All cables and air enter a robot through one removable panel, which closes a 432 x 118 mm window in its cast base. The base has eight M6 threads at x -229, -85, 70 and 229, y ±72 mm from the window's centre, and a 1.5 mm rubber gasket lies between. The panel carries these units, all fitted from outside:
- two size 16 B sockets at (-192, 12) and (-122, 12), and one size 10 B at (-52, -8), held by M4 screws on 32 x 103 mm and 32 x 83 mm;
- a battery box with a 78 mm square body at (40, -4), held by M4 screws on an 86 mm square;
- an air manifold held by M6 screws at (101, 72) and (209, 72), with three ports up to 18 mm wide in a column, 24 mm apart, centred on (183, 8);
- an M6 earth screw at (104, 20), through which the base is earthed too.

Plugs are pulled by hand in a dusty hall. Make 300 a year.

This is a flat cover with many openings, so it is laser-cut from mild steel and painted. The size of 480 x 166 mm overlaps the window by 24 mm all round, enough for the gasket and the row of M6 screws.

The sheet is 6.35 mm thick so that it can hold the threads itself: six turns for M6 and nine for M4. No loose nuts are needed behind the sockets, where one could fall into the base. It also stays stiff when a plug is pulled.

Each socket has a plain rectangular opening 36 mm wide, and the battery box one of 79 mm with rounded corners. One 20 mm wide slot serves all three air ports, and the manifold's body covers it. The edges are chamfered by 0.5 mm on both faces, which protects wires on the inside and hands on the outside.

Paint and gasket would cut the base off from its earth. So a serrated lock washer goes between the earth lead's lug and the panel, and one under the head of each of the eight M6 panel screws, to bite through the paint to the steel. The threads are plugged while the panel is painted.

The model, in build123d:

```python
"""Connector panel."""

from collections import namedtuple
from build123d import *

EDGE_BREAK = 0.5
PITCH = {3: 0.5, 4: 0.7, 5: 0.8, 6: 1, 8: 1.25, 10: 1.5, 12: 1.75, 16: 2, 20: 2.5}
CLEAR = {3: 3.4, 4: 4.5, 5: 5.5, 6: 6.6, 8: 9, 10: 11, 12: 13.5, 16: 17.5, 20: 24}
Holes = namedtuple("Holes", "plane spots d depth tapped drilled", defaults=[False, 0])  # into the plane, against its normal; drilled: a way beyond the thread
CENTRE = [(0, 0)]
WAYS = {"+X": (1, 0, 0), "-X": (-1, 0, 0), "+Y": (0, 1, 0), "-Y": (0, -1, 0), "+Z": (0, 0, 1), "-Z": (0, 0, -1)}


def facing(way, x=0, y=0, z=0):
    """The plane through a point that looks that way; its x is the piece's X, or Y on an end face."""
    return Plane((x, y, z), x_dir=WAYS["+Y" if "X" in way else "+X"], z_dir=WAYS[way])


def grid(xs, ys):
    return [(x, y) for x in xs for y in ys]


def both(*sizes):
    return [side * size for size in sizes for side in (-1, 1)]


BASE_BACK = -360
PANEL_W = 480
PANEL_H = 166
PANEL_Z = 113
PANEL_T = 6.35
PANEL_FACE = facing("-Y", y=BASE_BACK, z=PANEL_Z)
PANEL_TAPS = Holes(PANEL_FACE, grid((-229, -85, 70, 229), both(72)), 6, 14, True)
Socket = namedtuple("Socket", "length screws")  # heavy-duty connectors, sizes 16 B and 10 B
LARGE_SOCKET = Socket(93, 103)
SMALL_SOCKET = Socket(73, 83)
LARGE_SOCKETS, SMALL_SOCKETS = [(-192, 12), (-122, 12)], [(-52, -8)]
BATTERY_AT, BATTERY_W = (40, -4), 78
MANIFOLD_AT = (155, 72)
AIR_PORT = (28, -40)
AIR_PORTS = [(AIR_PORT[0], AIR_PORT[1] - 24 * k) for k in range(3)]  # through the panel: to the arm, to the receiver, and the pressure switch
EARTH_AT = (104, 20)


def discs(plane, d, spots=CENTRE):
    with BuildSketch(plane) as sketch:
        with Locations(*spots):
            Circle(d / 2)
    return sketch.sketch


def drill(*patterns):
    """Plain holes, or threads at their major diameter with the tap drill three pitches deeper."""
    for holes in patterns:
        extrude(discs(holes.plane, holes.d, holes.spots), -holes.depth, mode=Mode.SUBTRACT)
        if holes.tapped:
            extrude(discs(holes.plane, tap_drill(holes.d), holes.spots), -max(holes.depth + 3 * PITCH[holes.d], holes.drilled), mode=Mode.SUBTRACT)


def tap_drill(d):
    return round(d - PITCH[d] + 0.01, 1)


def break_edges(plate, size=EDGE_BREAK):
    """Chamfers the outline and the windows of a plate on both faces."""
    levels = plate.edges().group_by(Axis.Z)
    chamfer(levels[0] + levels[-1], size)


def shifted(spots, *centres):
    return [(x + u, y + v) for u, v in centres for x, y in spots]


def socket_screws(socket):
    return grid(both(16), both(socket.screws / 2))


PANEL_TOP = facing("+Z", z=PANEL_T)
PANEL_HOLES = Holes(PANEL_TOP, PANEL_TAPS.spots, CLEAR[6], PANEL_T)
BATTERY_BOLTS, MANIFOLD_BOLTS = grid(both(43), both(43)), grid(both(54), [0])
SOCKET_TAPS = Holes(PANEL_TOP, shifted(socket_screws(LARGE_SOCKET), *LARGE_SOCKETS) + shifted(socket_screws(SMALL_SOCKET), *SMALL_SOCKETS) + shifted(BATTERY_BOLTS, BATTERY_AT), 4, PANEL_T, True)
MANIFOLD_TAPS, EARTH_TAP = Holes(PANEL_TOP, shifted(MANIFOLD_BOLTS, MANIFOLD_AT), 6, PANEL_T, True), Holes(PANEL_TOP, [EARTH_AT], 6, PANEL_T, True)


def panel_blank():
    with BuildSketch() as blank:
        RectangleRounded(PANEL_W, PANEL_H, 8)
        for socket, places in ((LARGE_SOCKET, LARGE_SOCKETS), (SMALL_SOCKET, SMALL_SOCKETS)):
            with Locations(*places):
                RectangleRounded(36, socket.length - 10, 2, mode=Mode.SUBTRACT)
        with Locations(BATTERY_AT):
            RectangleRounded(BATTERY_W + 1, BATTERY_W + 1, 12, mode=Mode.SUBTRACT)
        with Locations(*shifted(AIR_PORTS[1:2], MANIFOLD_AT)):
            SlotCenterToCenter(AIR_PORTS[0][1] - AIR_PORTS[2][1], 20, rotation=90, mode=Mode.SUBTRACT)
    return blank.sketch


with BuildPart() as panel:
    extrude(panel_blank(), PANEL_T)
    break_edges(panel)
    drill(PANEL_HOLES, SOCKET_TAPS, MANIFOLD_TAPS, EARTH_TAP)

result = panel.part
```
